Eight of these feet hold a robot's 2 mm stainless lower shell, about 6 kg with its fittings, to the floor pan, and the shell must come off straight downward. The shell's lower edge lies 3 mm below the pan's underside; the pan's edge is 2 mm inside the shell's inner face, and its M4 thread is 24 mm inside that face. Nothing may hang below the shell's edge; the robot runs on dry indoor floors, and 3,200 feet are needed a year.

If the foot lies under the pan, the shell drops free once the screws are out and its front and rear panels are off; their stop buttons reach about 40 mm in over the pan. The space there is 3 mm high, so I make the foot from 3 mm sheet and weld it flush with the shell's edge. The seam runs along the underside and is ground flush, because a bead on top would have only 2 mm before it met the pan's edge. It is 304 like the shell, so both can be welded and passivated together.

Each foot carries under 10 N of dead weight. The 40 mm width gives a long weld that resists knocks on the shell. It reaches 33 mm inward, 9 mm past the screw, with both free corners rounded to 9 mm.

The 4.5 mm hole is countersunk from below, about 2.2 mm deep, so the screw head does not hang down. The holes are made after welding, with the whole shell in one jig, because weld shrinkage would otherwise shift them against the pan's threads.

The model, in CadQuery:

```python
"""Shell foot. Welded flush with the shell's lower edge; it lies under the pan, so that the shell comes off downward."""

import cadquery as cq

CLEARANCE = {3: 3.4, 4: 4.5, 5: 5.5, 6: 6.6, 8: 9}  # ISO 273, medium
FOOT_T = 3
FOOT_W = 40
FOOT_REACH = 24
FOOT_END = 9


def countersink(body, size):
    """A 90 degree seat for an ISO 10642 head."""
    return body.cskHole(CLEARANCE[size], 2 * 1.12 * size, 90)


foot = (
    cq.Workplane("XY")
    .box(FOOT_REACH + FOOT_END, FOOT_W, FOOT_T, centered=(False, True, False))
    .edges("|Z and >X")
    .fillet(FOOT_END)
)
foot = countersink(foot.faces("<Z").workplane(origin=(FOOT_REACH, 0, 0)), 4)

result = foot
```
